On a rail cart's bogie, a plate outside each wheel must hold the wheel's outer bearing housing. Take the axle as datum, 125 mm above the floor. The bogie is a box beam, 230 mm wide, from 155 to 435 mm above the axle, and the plate is welded across its end. Over the wheel, the beam's 15 mm bottom plate widens to 304 mm. Two upright ties, with outer faces 144 mm before and behind the axle, are welded to the plate outside the wheel from 15 mm below the axle up to the beam. The housing has a 130 mm spigot and a 176 mm flange, which needs a true face. Wheel and axle, 80 mm across at its collar, go in and out from below as one. The bearing brings 30 kN upward, up to 60 kN for a moment, and 36 kN along the axle when a coil lands aside. We make 160 a year.

The side force decides this plate. It would bend an untied 20 mm plate, 304 mm wide, to 36 kN × 155 mm / 20.3 cm³ = 275 MPa at the beam's underside. The ties stiffen it into a box, which bends far less, so I stay with 20 mm of S355; a load test has to confirm it.

The blank is laser-cut. Seat, face and threads are machined after the bogie is welded, so all seats come out in line; facing leaves 18 mm round the seat.

An 84 mm slot opens the 130 mm seat downward and passes the 80 mm collar. About 280 degrees of seat remain, over the top where the load comes. Five M10 holes on a 152 mm circle take the housing, with none over the slot.

The outline stands 8 mm outside the ties and 12 mm outside the 230 mm beam, as a land for fillet welds. With the ends of the wide bottom plate it is flush, and leaves 12 mm of land above them. Two 9 mm holes bolt the plate to the welding jig.

CAD program (FreeCAD, mm):

```python
"""Outer hanger."""

import math
import FreeCAD as App
import Part
from FreeCAD import Vector

BOGIE_T = 15
BOGIE_W = 230
BOGIE_LOW = 155
BOGIE_WEB_H = 250
BOGIE_TOP = BOGIE_LOW + 2 * BOGIE_T + BOGIE_WEB_H
HANGER_T = 20
HANGER_R = 95
HANGER_LAND = 12
HANGER_FACED, HANGER_GATE = HANGER_T - 2, 84  # the gate lets a wheel with its axle in and out from below
TIE_X = 134
TIE_T = 10
TIE_DROP = 15
WHEEL_BOX_X, SOLE_TAPER = TIE_X + TIE_T + 8, 80
SPIGOT_D = 130
HOUSING_PCD = 152


def both(half):
    """An outline that is symmetric about the y axis, from its right half."""
    return [*half, *((-x, y) for x, y in reversed(half) if x)]


def grid(pitch, centre=(0, 0)):
    """The corners of a rectangular hole pattern, or two holes if one pitch is 0."""
    return sorted({(centre[0] + i * pitch[0] / 2, centre[1] + j * pitch[1] / 2) for i in (-1, 1) for j in (-1, 1)})


def circle_of(pcd, count, first=0):
    return [(pcd / 2 * math.cos(a), pcd / 2 * math.sin(a)) for a in (math.radians(first + 360 * k / count) for k in range(count))]


def holes(points, d):
    """Cylinders to subtract from a plate."""
    return [Part.makeCylinder(d / 2, HANGER_T, Vector(x, y, 0)) for x, y in points]


HOUSING_SCREWS = [p for p in circle_of(HOUSING_PCD, 6, 30) if p[1] > -HOUSING_PCD / 3]  # none in the gate
JIG_HOLES, JIG_HOLE_D = grid((HANGER_R + 25, 0), (0, HANGER_R + 25)), 9  # bolt a hanger to the welding jig


def hanger(edge, seat):
    """A plate that hangs from the bogie and carries one bearing housing in the upper part of its seat; seat and face are milled after welding."""
    points = [Vector(x, y, 0) for x, y in both(edge)]
    plate = Part.Face(Part.makePolygon(points + points[:1])).extrude(Vector(0, 0, HANGER_T))
    plate = plate.fuse(Part.makeCylinder(HANGER_R, HANGER_T)).removeSplitter()

    # the seam of the seat lies in the gate
    bore = Part.makeCylinder(seat / 2, HANGER_T).rotated(Vector(0, 0, 0), Vector(0, 0, 1), -90)
    gate = Part.makeBox(HANGER_GATE, HANGER_R, HANGER_T, Vector(-HANGER_GATE / 2, -HANGER_R, 0))
    plate = plate.cut(gate).cut(bore)
    for hole in holes(HOUSING_SCREWS, 10) + holes(JIG_HOLES, JIG_HOLE_D):
        plate = plate.cut(hole)

    facing = Part.makeBox(2 * BOGIE_W, 2 * HANGER_R, HANGER_T, Vector(-BOGIE_W, -HANGER_R, HANGER_FACED))
    return plate.cut(facing).removeSplitter()


seat = SPIGOT_D

neck, shoulder = BOGIE_W / 2 + HANGER_LAND, BOGIE_LOW + BOGIE_T + HANGER_LAND

result = hanger([(HANGER_GATE / 2, HANGER_T - HANGER_R), (WHEEL_BOX_X, -TIE_DROP - HANGER_LAND), (WHEEL_BOX_X, shoulder), (neck, shoulder + SOLE_TAPER), (neck, BOGIE_TOP + HANGER_LAND)], seat)
Part.show(result)
```
